- Holds one end of a lander's anchor chain and drops it when a thin wire is dissolved.
- Turns on an 8 mm pin in a slot 9 mm wide. Datum: that pin, x outboard, y up.
- The slotted block also reaches over the shut hook's toe, with its underside at y = 4, to keep a slack chain on.
- Chain: links of 6 mm wire with a 12 mm opening. It pulls down and inboard, 29° from vertical, with 266 N on deck but only about 50 N at the seabed.
- The wire's loop pulls outboard at y = 78 and should carry under 100 N on deck. At the seabed at least 10 N must remain, to drag the parted loop off its plastic thimble.
- Thimble: square bore 8.4 mm, 14 mm long, with a 2.5 mm cross pin 3.5 mm from its lower end and the wire's groove 9.5 mm from that end.
- An 8 mm stop pin stands at x = 22, y = 0.
- Silt and seawater; 10 a year.

The two wire limits fix the lever ratio. With the chain's line 20 mm from the pin, the wire carries 266 x 20 / 78 = 68 N on deck and 50 x 20 / 78 = 13 N at the seabed. Both fit.

The link rests on a flat toe, square to the chain's pull. When the wire parts, the tail falls inboard and the hook turns by 90°. The toe then points along the chain and the link slides off; a curved beak could keep it. While the hook is shut, the toe's tip stands about 1 mm below the block, so the 6 mm wire of a slack link can't pass.

Two edges at right angles, each 4 mm from a line through the pivot, meet the same stop pin, one with the hook shut and one with it open.

Laser-cut 8 mm stainless 316 plate leaves 2 mm either side in the link and 1 mm in all in the slot. Cut 8 mm wide, the tail's end is a square tang for the thimble. The stresses are low. The pivot hole is drilled to 8.3 mm, with play for silt. The cross pin's 2.5 mm hole is drilled too, as it is too small to laser-cut true in 8 mm plate. Tumbling takes off sharp edges.

The part in CadQuery (millimetres):

```python
"""Release hook. About its pin, x outboard and y up. The chain's pull opens it; the burn wire on the long tail keeps it shut."""

import math
import cadquery as cq

PIN_D = 8
PIN_HOLE = 8.3
LEVER_T = 8
TANG_L = 17
THIMBLE_PIN_AT = 3.5
THIMBLE_GROOVE_AT = 9.5
ROLL_PIN_D = 2.5
CHAIN_ANGLE = 29
HOOK_HUB = 12
HOOK_STOP = 22
HOOK_TAIL_X, HOOK_TAIL_W, HOOK_WIRE = 5, 14, 78
HOOK_OFFSET, HOOK_SEAT, HOOK_TOE, HOOK_TOE_L = 20, 17, 14, 38  # the freed hook tips its flat toe by 90 degrees, so the link slides off
SIN, COS = math.sin(math.radians(CHAIN_ANGLE)), math.cos(math.radians(CHAIN_ANGLE))


def round_holes(holes):
    """A sketch of the holes (x, y, d)."""
    sketch = cq.Sketch()
    for x, y, d in holes:
        sketch = sketch.push([(x, y)]).circle(d / 2).reset()
    return sketch


def on_chain(down, inboard):
    """A point of the hook, measured along the chain and square to it."""
    return -down * SIN - inboard * COS, -down * COS + inboard * SIN


HOOK_THIMBLE = HOOK_TAIL_X + LEVER_T / 2, HOOK_WIRE - THIMBLE_GROOVE_AT
HOOK_HOLES = [(0, 0, PIN_HOLE), (HOOK_THIMBLE[0], HOOK_THIMBLE[1] + THIMBLE_PIN_AT, ROLL_PIN_D)]

stop, heel, throat, tip = PIN_D / 2, HOOK_STOP + 7, HOOK_OFFSET - 7, HOOK_TAIL_X + LEVER_T
neck, end = HOOK_THIMBLE[1] - 2, HOOK_THIMBLE[1] + TANG_L
points = [
    (0, 0), (0, stop), (heel, stop), (heel, stop + 10), (HOOK_TAIL_X + HOOK_TAIL_W, 34), (tip, neck), (tip, end), (HOOK_TAIL_X, end), (HOOK_TAIL_X, 16),
    on_chain(-7, throat - 2), on_chain(0, throat), on_chain(HOOK_SEAT, throat), on_chain(HOOK_SEAT, HOOK_TOE_L), on_chain(HOOK_SEAT + 6, HOOK_TOE_L),
    on_chain(HOOK_SEAT + HOOK_TOE, HOOK_OFFSET), on_chain(HOOK_SEAT + HOOK_TOE, 2), (-stop, -heel), (-stop, 0),
]
hook = cq.Workplane("XY").polyline(points).close().extrude(LEVER_T)
for corners, radius in (((3, 8, 11, 14, 15), 4), ((6, 7, 12, 13), 2)):
    edges = [hook.edges(cq.selectors.NearestToPointSelector((*points[k], LEVER_T / 2))).val() for k in corners]
    hook = hook.newObject(edges).fillet(radius)
hook = hook.union(cq.Workplane("XY").circle(HOOK_HUB).extrude(LEVER_T))
hook = hook.cut(cq.Workplane("XY").placeSketch(round_holes(HOOK_HOLES)).extrude(LEVER_T))

result = hook
```
